We need the member that ties the two upright cheeks of a welding positioner together. It is used three times per machine, 600 a year.

The cheeks are parallel plates with their inner faces 534 mm apart. Two members lie low down, front and rear, on top of the floor skids, whose upper faces are 60 mm above the floor. The third joins the cheeks at their upper edge.

Above the front one, work 900 mm across turns about an axis 615 mm above the floor, so nothing there may rise higher than 165 mm.

Work clamped off centre loads one cheek up to 3 kN more than the other. On an uneven floor, assume that one member alone passes this difference across as shear, with both ends held rigidly. The hall is indoors and dusty. All three should be the same piece.

The piece is S235 rectangular tube, 60 × 40 × 3 mm, sawn square to 534 mm and welded between the cheeks, the low ones also to the skids. A straight cut is the only shaping that the ends need.

The low ones lie flat, so their tops are at 100 mm, well under the 165 allowed. That is also the weaker way to load them. With both ends held, 3 kN of shear bends each end with 3,000 × 0.267 = 801 N m. The section modulus is about 6,800 mm³, which gives 118 MPa, half the yield strength of S235.

That holds only if the lower wall is tied in too. The low ones lie on the skids, so a fillet reaches only up their sides and over the top. With 5 mm legs such a weld has a modulus of about 2,300 mm³ and alone would see about 350 MPa, where about 208 is allowed. So the lower wall is also welded to each skid, with a bead along the skid's inner edge, over the 50 mm where the tube's underside is flat. That edge is rounded, so the bead fills the groove to a throat of 3 mm. It takes about 801 / 0.04 = 20 kN, or 133 MPa, within the 208. The frame is turned over to lay it.

The cheeks close the tube's ends as it is welded in, save at one end of the upper one. There an M10 thread for the cabinet's bracket comes through the cheek, 3 mm behind the tube's front face and 15 mm above its underside. Leave the bead out for 20 mm there, or it runs into the thread. A 6 mm hole in the middle of one wide wall lets the hot air out while the last bead is laid.

CAD program (build123d, mm):

```python
"""Cross tube, lying along x as the low ones do: the origin is its middle, 80 mm above the floor, and the vent is underneath."""

from build123d import *

TUBE_WALL = 3
TUBE_R = 5
SKID_Y = 272
CHEEK_T = 10
CHEEK_IN = SKID_Y - CHEEK_T / 2
CROSS_W, CROSS_H, VENT_D = 60, 40, 6
CUT = Mode.SUBTRACT
LOW = (Align.CENTER, Align.CENTER, Align.MIN)
HERE = [(0, 0)]


def rod(d, z0, z1, at=HERE, mode=Mode.ADD):
    with Locations(*[(x, y, z0) for x, y in at]):
        Cylinder(d / 2, z1 - z0, align=LOW, mode=mode)


def bore(d, z0, z1, at=HERE):
    rod(d, z0, z1, at, CUT)


def tube_section(w, h):
    with BuildSketch(Plane.YZ) as section:
        RectangleRounded(w, h, TUBE_R)
        RectangleRounded(w - 2 * TUBE_WALL, h - 2 * TUBE_WALL, TUBE_R - TUBE_WALL, mode=CUT)
    return section.sketch


with BuildPart() as tube:
    extrude(tube_section(CROSS_W, CROSS_H), CHEEK_IN, both=True)  # the low ones are also welded to the skids, from below
    bore(VENT_D, -CROSS_H, 0)  # vents the welded tube

result = tube.part
```
